- Holds the two long beams of a robot track parallel.
- The beams' inner faces are 700 mm apart. Each face reaches from 103 to 243 mm above the floor. The beams' corners are rounded to 20 mm, so each face is flat only from 123 to 223 mm.
- A rail pad is welded on top of each beam. The rear one overhangs the beam's inner face by 50 mm, with its underside 243 mm above the floor.
- Moving parts of the carriage pass over the middle, down to 253 mm above the floor; keep 15 mm clear of them.
- The drive pushes on one beam only, lengthways, with up to 8.2 kN. Half of this must cross to the other beam. Assume one member takes it alone.
- The arm also twists the frame as it reaches out.
- Painted steel frame, stress relieved at 600 °C after welding.
- Five in each track, so 150 a year.

Push and twist both come through this part, and a closed square tube is stiff against both. I take 120 x 120 x 8 mm in S235, sawn to 700 mm.

Half the drive's push, 4.1 kN on a lever of 350 mm, is 1.43 kN m. With a section modulus of 116,000 mm³ that gives 12 MPa, even if the other four did nothing. The low stress leaves the frame stiff, which is the point.

The tube sits at mid-height of the beams, 10 mm below their top and 10 mm above their underside, so a weld can run all round. Along the tube's top and bottom edges the beams' rounded corners fall back by up to 2.7 mm, and the weld must fill this gap. At the rear end the top seam must be welded before the rail pad goes on, as the pad leaves only 10 mm above it. Its top is 233 mm above the floor, 20 mm under the lowest moving part. Square saw cuts set the beams' spacing directly, with no machining at the ends.

The weld all round closes both ends of the tube. Without a vent, the air inside reaches three times its pressure at 600 °C, and any water in it turns to steam, which can burst the tube in the furnace. So an 8 mm hole is drilled through its underside at mid-length, where the drive's push doesn't bend the tube. It is left open for the stress relief and plugged after painting.

The part in CadQuery (millimetres):

```python
"""Cross member."""

import cadquery as cq

TRACK_HALF_WIDTH = 450
RAIL_Y = 400
CROSS_Z = (113, 233)
VENT_D = 8  # open for the stress relief, plugged after painting


def tube(length, width, height, wall):
    """A hollow section with rolled corners."""
    outer = cq.Workplane("XY").box(width, length, height).edges("|Y").fillet(2 * wall)
    inner = cq.Workplane("XY").box(width - 2 * wall, length, height - 2 * wall).edges("|Y").fillet(wall)
    return outer.cut(inner)


member = tube(2 * (2 * RAIL_Y - TRACK_HALF_WIDTH), 120, CROSS_Z[1] - CROSS_Z[0], 8)
member = member.translate((0, 0, sum(CROSS_Z) / 2))

vent = cq.Workplane("XY", origin=(0, 0, CROSS_Z[0])).circle(VENT_D / 2).extrude(10, both=True)
member = member.cut(vent)  # through the underside only

result = member
```
